- Second reduction in a toy's gearbox: it must turn an upright shaft at a quarter of its pinion's speed, 400 rpm at rated load.
- Datum: the shoulder on that shaft, measured upward. The shaft is 2.5 mm below it and 2.0 mm above, knurled where this gear sits. The shoulder is a cone, which narrows from 2.5 to 2.0 mm over the first 0.3 mm.
- Pinion: acetal, 10 teeth, module 0.5, profile shift 0.35, 12.55 mm away; teeth from 0.2 to 3.4 mm.
- Above the pinion, and in one piece with it, a disc of 11.15 mm radius passes over this gear at 3.4 mm.
- A fixed boss, 5 mm across, ends 0.05 mm below the shoulder; the housing's floor is 0.2 mm below it, and its nearest wall 11.4 mm from the shaft.
- Torque with the motor stalled, before losses: 50 mN m.
- 100,000 a year, greased.

A quarter of the speed from 10 teeth gives 40, at module 0.5. The gear's profile shift is -0.35, the opposite of the pinion's, so the centre distance stays standard apart from 0.05 mm. Its teeth are slightly long, and stay in mesh when play in the bores parts the shafts. Stalled, they carry 50 / 10 = 5 N.

Nylon pairs with the acetal pinion, and injection moulding makes teeth and bore in one shot. The bore is 1.92 mm, for a press fit on the knurl, and its lead-in seats on the shoulder's cone.

The disc overhead leaves only 0.3 mm above the gear's 3.1 mm height. A gate mark could touch it, so the upper face has a ring-shaped recess 1 mm deep, and the gate lies there. Underneath, only a 5 mm hub reaches the boss; the teeth start 0.5 mm higher.

The model, in FreeCAD:

```python
"""Shaft gear."""

import math
import FreeCAD as App
import Part
from FreeCAD import Vector

GRIP = 0.08  # interference of a hub on its shaft
SHAFT_D = 2.0
LEAD_IN = 0.3
MODULE, BACKLASH, PINION_SHIFT = 0.5, 0.05, 0.35
GEAR_TEETH = 40
GEAR_Z = (26.1, 29.2)
GEAR_RECESS = 1.0  # of the shaft gear's web below its face


def cos(angle):
    return math.cos(math.radians(angle))


def tan(angle):
    return math.tan(math.radians(angle))


def bore(d, z0, z1):
    """A hole along z with a lead-in at z0."""
    lead_in = Part.makeCone(d / 2 + 0.25, d / 2, LEAD_IN, Vector(0, 0, z0))
    return lead_in.fuse(Part.makeCylinder(d / 2, z1 - z0 - LEAD_IN, Vector(0, 0, z0 + LEAD_IN)))


def involute(angle):
    return math.tan(angle) - angle


def tooth_half(teeth, module, shift, thinner, r):
    """Half the angle of a 20 degree involute tooth at radius r, in radians."""
    pitch_r = module * teeth / 2
    base = pitch_r * cos(20)
    thick = module * (math.pi / 2 + 2 * shift * tan(20)) - thinner
    return thick / (2 * pitch_r) + involute(math.radians(20)) - involute(math.acos(min(base / r, 1)))


def spur(teeth, module, shift, thinner=BACKLASH):
    """The outline of a spur gear with a tooth on +x. Pinions have short tips; gears have long ones, to stay in mesh when the bores' play parts them."""
    pitch_r = module * teeth / 2
    root, tip = pitch_r - module * (1.2 - shift), pitch_r + module * (shift + (0.8 if teeth < 14 else 1.12))
    foot = max(root, pitch_r * cos(20))

    def at(r, side, k):
        angle = 2 * math.pi * k / teeth + side * tooth_half(teeth, module, shift, thinner, r)
        return Vector(r * math.cos(angle), r * math.sin(angle), 0)

    edges = []
    for k in range(teeth):
        if foot > root:
            edges.append(Part.LineSegment(at(root, -1, k), at(foot, -1, k)).toShape())
        edges.append(Part.Arc(at(foot, -1, k), at((foot + tip) / 2, -1, k), at(tip, -1, k)).toShape())
        edges.append(Part.LineSegment(at(tip, -1, k), at(tip, 1, k)).toShape())
        edges.append(Part.Arc(at(tip, 1, k), at((foot + tip) / 2, 1, k), at(foot, 1, k)).toShape())
        if foot > root:
            edges.append(Part.LineSegment(at(foot, 1, k), at(root, 1, k)).toShape())
        edges.append(Part.LineSegment(at(root, 1, k), at(root, -1, (k + 1) % teeth)).toShape())
    return Part.Face(Part.Wire(edges))


width = GEAR_Z[1] - GEAR_Z[0]
outline = spur(GEAR_TEETH, MODULE, -PINION_SHIFT)
outline.translate(Vector(0, 0, 0.5))
gear = outline.extrude(Vector(0, 0, width - 0.5))

floor = Vector(0, 0, width - GEAR_RECESS)
recess = Part.makeCone(8, 8.1, GEAR_RECESS, floor).cut(Part.makeCone(2.6, 2.5, GEAR_RECESS, floor))
gear = gear.cut(recess)
gear = gear.fuse(Part.makeCylinder(2.5, 1)).removeSplitter()
gear = gear.cut(bore(SHAFT_D - GRIP, 0, width)).removeSplitter()

result = gear
Part.show(result)
```
